- Sits on the rear end of a figure's left shoulder pivot. It takes the turning from a servo's pin and also keeps the pivot from being pulled out forward.
- Pivot: 12 mm shaft, slotted across its end 6.2 wide and 4.5 deep; an M3 screw comes through along its axis.
- Thrust washer: 12.1 × 18 mm round the shaft, its rear face level with the slot's floor.
- Drive pin: 5 mm diameter, 14 mm off the axis, reaching 4 mm forward from the servo's clutch. It pushes with up to 70 N, and the servo's bearing takes the same force back. The servo's axis may be slightly off the pivot's, and no side force from forcing the two into line may reach the servo.
- The servo's clutch begins 7 mm behind the washer.
- A visitor may tug the arm forward with 30 N.
- 20 a year, indoors and in fair weather.

Two jobs, one flat piece: a key in the pivot's slot that grows into a fork for the pin. It is laser-cut from 5 mm 5052 aluminium, which leaves 2 mm to the clutch and 2 mm of the pin's length in the fork.

The waist is 6 mm wide, for 0.2 mm of play in the slot. It reaches 9 mm from the axis, to the washer's rim, so it bears on the washer at both sides of the shaft and a forward tug ends there. The centre hole is tapped M3, and the screw draws the waist down to the slot's floor.

The fork's slot is 5.2 mm wide and open at the end. Its floor is 1 mm inside the pin, so an axis error lets the pin slide instead of pushing the servo. The mouth is flared.

Each prong is 4.4 mm wide; 70 N over 3.5 mm bends it at about 15 MPa.

CAD program (FreeCAD, mm):

```python
"""Crank. A fork for the left servo's drive pin."""

import math

import FreeCAD as App
import Part
from FreeCAD import Vector

THICK = 5
LEAD_IN = 0.8  # flare at each side of the slot's mouth
CLUTCH_R = 14
DRIVE_PIN, DRIVE_PLAY, DRIVE_AT = (5, 4), 0.2, (0, CLUTCH_R)  # the pin's diameter and length, its play in the fork, and its place from the axis
CRANK_WAIST, CRANK_TAIL, CRANK_NECK, CRANK_HALF, CRANK_LONG = 6, 9, 7, 7, 20  # its waist lies in a slot across the pivot's end


def outline(corners):
    """A face through (x, y, radius) corners."""
    points = [Vector(x, y, 0) for x, y, _ in corners]
    bends = []  # the start, middle and end of each corner's arc
    for i, point in enumerate(points):
        radius = corners[i][2]
        back = (points[i - 1] - point).normalize()
        ahead = (points[(i + 1) % len(points)] - point).normalize()
        half_angle = back.getAngle(ahead) / 2
        reach = radius / math.tan(half_angle)
        inward = (back + ahead).normalize()
        middle = point + inward * (radius / math.sin(half_angle) - radius)
        bends.append((point + back * reach, middle, point + ahead * reach))

    edges = []
    for i, (start, middle, end) in enumerate(bends):
        if corners[i][2] > 0:
            edges.append(Part.Arc(start, middle, end).toShape())
        edges.append(Part.LineSegment(end, bends[(i + 1) % len(bends)][0]).toShape())
    return Part.Face(Part.Wire(edges))


def mirrored(corners):
    """The other half of an outline, in running order."""
    return [(-x, y, radius) for x, y, radius in reversed(corners)]


def drive_slot(mouth):
    """The corners of the open radial slot, toward +y, in which a drive pin runs."""
    half, floor = (DRIVE_PIN[0] + DRIVE_PLAY) / 2, DRIVE_AT[1] - DRIVE_PIN[0] / 2 - 1
    side = [(half + LEAD_IN, mouth, 0), (half, mouth - 2, 0), (half, floor, 2)]
    return [*side, *mirrored(side)]


side = [(CRANK_WAIST / 2, -CRANK_TAIL, 2), (CRANK_WAIST / 2, CRANK_NECK, 1), (CRANK_HALF, CRANK_NECK, 2), (CRANK_HALF, CRANK_LONG, 2)]
crank = outline([*side, *drive_slot(CRANK_LONG), *mirrored(side)]).extrude(Vector(0, 0, THICK))
crank = crank.cut(Part.makeCylinder(1.5, THICK))  # M3

result = crank
Part.show(result)
```
